A robot's last wrist joint needs a housing for the force sensor and electronics behind its tool flange. Datum: the wrist's output face, z = 0, positive toward the tool.

- Wrist: a 65 mm spigot behind that face, with six radial M3 threads at z = -4.1, 60° apart from 30° on, for countersunk screws. The wrist's housing, which does not turn with the spigot, ends at z = -8.7, and the PTFE slide ring on its end face at z = -7.9.
- A rubber band of 73 mm bore covers those screws from z = -7.7 to -0.5 and seals on a shoulder 75 mm across.
- Sensor: 66 mm across, back at z = 21.9, four M3 threads on a 56.4 mm circle at 45°, a 3 mm dowel slot on that circle at -20°.
- A 48 mm round board hangs behind the sensor, back to z = 16.3, and is fitted last, from the wrist's side.
- The moving tool flange's back is at z = 30.4. A foam ring, 66.2 to 72.4 mm across, fills 2 mm before it.
- An M8 x 0.5 panel socket at 180°, z = 10.4.
- Load 10 N m; splashing water. 6,000 a year.

This is a stepped sleeve, so it is turned from 6061-T6, with the flat and the cross holes milled afterwards.

At the wrist end a lip with a 4 mm wall slips over the spigot, and the countersinks bring the screw heads below the rubber band. Further in, a 3.5 mm ledge carries the sensor. Behind it the bore widens to 62.4 mm, so the 48 mm board goes in from the wrist's side.

The front is recessed for the foam ring. An outside diameter of 80 mm leaves 3.7 mm of wall round that recess; 75 mm would leave 1.2. The body ends 0.5 mm short of the tool flange, so only the soft foam bridges the gap.

A flat 12 mm wide is milled for the socket. It leaves 3.3 mm of wall, six turns of the fine thread. Three shallow grooves run round the outside.

The model, in FreeCAD:

```python
"""Tool body. Here z = 0 is the tool flange's front face, 41.4 mm beyond the brief's datum; z points the same way."""

import math
import FreeCAD as App
import Part
from FreeCAD import Vector

TOOL_STEP = 99.6


class SMALL:
    r = 38.5
    out = -58.2
    port_r = 37.5
    port_bore = 31.2


LEAD_IN = 0.4
PIN_TIGHT = -0.02
CLEAR = {2: 2.4, 2.5: 2.7, 3: 3.4, 4: 4.5, 5: 5.5, 6: 6.6, 8: 8.5}
LIP_R = 36.5
LIP_BORE = 32.5
LIP = 7.2
LIP_SEAT = 7.7
LIP_SCREWS = 6
LIP_SINK = 5.9
TOOL_FLANGE = 11
TOOL_LIP = -TOOL_STEP - SMALL.out - LIP_SEAT
SENSOR_R = 33
SENSOR = 8
SENSOR_GAP = 0.5
SENSOR_RIM_CIRCLE = 28.2
SENSOR_BACK = -TOOL_FLANGE - SENSOR_GAP - SENSOR
LEDGE_R = 24.8
LEDGE = 3.5
SENSOR_DOWEL = 3
SENSOR_DOWEL_ANGLE = -20
SENSOR_SEAL_ROOM = 2
SENSOR_SEAL_RADII = (33.1, 36.2)
SOCKET_Z, SOCKET_FLAT, SOCKET_FLAT_WIDTH = -31, 34.5, 12
COLLAR_R, COLLAR_CHAMFER, COLLAR_GROOVES, COLLAR_GROOVE = 40, 1, (-38, -34, -30), (2, 1)  # the rear wall of each groove; its width and depth
COLLAR_GROOVE_WIDTH, COLLAR_GROOVE_DEPTH = COLLAR_GROOVE


def polar(radius, degrees, z=0.0):
    return Vector(radius * math.cos(math.radians(degrees)), radius * math.sin(math.radians(degrees)), z)


def spaced(count, start=0.0):
    return [start + k * 360 / count for k in range(count)]


def section(points, y=0):
    """A closed outline; its points are (radius, z)."""
    return Part.Face(Part.makePolygon([Vector(r, y, z) for r, z in [*points, points[0]]]))


def turned(points):
    return section(points).revolve(Vector(0, 0, 0), Vector(0, 0, 1), 360)


def band(inner, outer, low, high):
    return [(inner, low), (outer, low), (outer, high), (inner, high)]


def bolt_circle(radius, angles, z):
    return [(polar(radius, a, z), Vector(0, 0, 1)) for a in angles]


def radial_places(radius, z):
    return [(polar(radius, a, z), polar(1, a)) for a in spaced(LIP_SCREWS, 30)]


def drill(body, places, d, depth):
    """Holes that go down from each place, a point and the way it faces."""
    for at, way in places:
        body = body.cut(Part.makeCylinder(d / 2, depth, at, way * -1))
    return body


def countersink_lip(body, places, run_out=0):
    body = drill(body, places, CLEAR[3], LIP_R - LIP_BORE + 0.5)
    sink = LIP_SINK / 2 + run_out
    for at, way in places:
        body = body.cut(Part.makeCone(sink, 0, sink, at + way * run_out, way * -1))
    return body


def lip(end, seat=LIP_SEAT):
    """The lip of a screwed connection, from the floor of its seat round to its shoulder."""
    return [(LIP_BORE, end - seat), (LIP_BORE, end - LEAD_IN), (LIP_BORE + LEAD_IN, end), (LIP_R, end), (LIP_R, end - LIP)]


RIM_SCREWS = spaced(4, 45)


def tool_body_outline():
    """From the ledge's bore backward, round the outside, and in again at the sensor's seat."""
    front, back, seal, seal_r = -TOOL_FLANGE - SENSOR_GAP, SENSOR_BACK - LEDGE, -TOOL_FLANGE - SENSOR_SEAL_ROOM, SENSOR_SEAL_RADII[1] + 0.1
    return [(LEDGE_R, back), (SMALL.port_bore, back), (SMALL.port_bore, TOOL_LIP + LIP_SEAT), *[(r, TOOL_LIP - z) for r, z in lip(0)],
            (SMALL.port_r, TOOL_LIP + LIP), (COLLAR_R, TOOL_LIP + LIP + COLLAR_R - SMALL.port_r), (COLLAR_R, front - COLLAR_CHAMFER), (COLLAR_R - COLLAR_CHAMFER, front),
            (seal_r, front), (seal_r, seal), (SENSOR_R + LEAD_IN, seal), (SENSOR_R, seal - LEAD_IN), (SENSOR_R, SENSOR_BACK), (LEDGE_R, SENSOR_BACK)]


def make_tool_body():
    body = turned(tool_body_outline())
    for z in COLLAR_GROOVES:
        body = body.cut(turned(band(COLLAR_R - COLLAR_GROOVE_DEPTH, COLLAR_R, z, z + COLLAR_GROOVE_WIDTH)))
    body = countersink_lip(body, radial_places(LIP_R, TOOL_LIP + LIP / 2), run_out=SMALL.port_r - LIP_R)
    body = drill(body, bolt_circle(SENSOR_RIM_CIRCLE, RIM_SCREWS, SENSOR_BACK), CLEAR[3], LEDGE)
    body = drill(body, bolt_circle(SENSOR_RIM_CIRCLE, [SENSOR_DOWEL_ANGLE], SENSOR_BACK), SENSOR_DOWEL + PIN_TIGHT, LEDGE)
    flat = [(-SOCKET_FLAT - out, SOCKET_Z + side * (SOCKET_FLAT_WIDTH / 2 + out)) for out, side in ((0, -1), (0, 1), (6, 1), (6, -1))]  # its flanks slope at 45 degrees
    body = body.cut(section(flat, -SMALL.r).extrude(Vector(0, 2 * SMALL.r, 0)))
    return drill(body, [(Vector(-SOCKET_FLAT, 0, SOCKET_Z), Vector(-1, 0, 0))], 8, 6)  # M8 x 0.5 for the tool socket


result = make_tool_body()
Part.show(result)
```
